- One cheek of a two-cheek crank that pushes a disconnector blade open and pulls it shut through a rod.
- It is fixed round a steel hub 40 mm across, against a collar 44 mm across and 12 mm wide that separates the cheeks.
- The rod's eye lies between the cheeks on a 7.85 mm pin, 94.3 mm from the shaft's axis.
- If one blade sticks, its rod takes the shaft's whole 200 N m, which is up to 2.6 kN, shared by both cheeks. The rod's line then passes 76 mm from the axis.
- It swings through 82°. A frame tube stands 127 mm from the axis beside its path.
- Outdoors, with other painted steelwork.
- 9,000 a year.

A flat lever with two holes, at 9,000 a year, is blanked and pierced in a press. Mild steel of 4.76 mm welds to the hub and takes paint.

The outline is two round ends joined by tangents. Round the hub the radius is 28 mm, which leaves a ring 7.9 mm wide: more than one and a half times the thickness, so it survives piercing and takes the weld. The small end has a radius of 13 mm and keeps 8.8 mm round the pin's hole. It sweeps 107 mm from the axis, 20 mm short of the tube.

Strength follows easily. Half of 2.6 kN bears on the pin's hole with about 35 MPa, and bends the 50 mm wide section beside the hub with about 39 MPa.

Holes of 40.2 and 8.3 mm let hub and pin slip in. The piece is symmetrical, so one blank serves both sides of every crank.

The part in CadQuery (millimetres):

```python
"""Switch crank."""

from math import acos, cos, dist, sin
import cadquery as cq

T5 = 4.76
SHAFT = (-338, 479)
KNEE = (-428, 451)  # crank pin
CHEEK_R = (28, 13)
HUB_D = 40


def arm(ra, rb, length):
    """Two round ends and the tangents between them."""
    side = acos((ra - rb) / length)
    c, s = cos(side), sin(side)
    return (
        cq.Workplane("XY")
        .moveTo(ra * c, ra * s)
        .threePointArc((-ra, 0), (ra * c, -ra * s))
        .lineTo(length + rb * c, -rb * s)
        .threePointArc((length + rb, 0), (length + rb * c, rb * s))
        .close()
    )


throw = dist(SHAFT, KNEE)

result = (
    arm(CHEEK_R[0], CHEEK_R[1], throw)
    .moveTo(0, 0)
    .circle((HUB_D + 0.2) / 2)
    .moveTo(throw, 0)
    .circle(8.3 / 2)
    .extrude(T5)
)
```
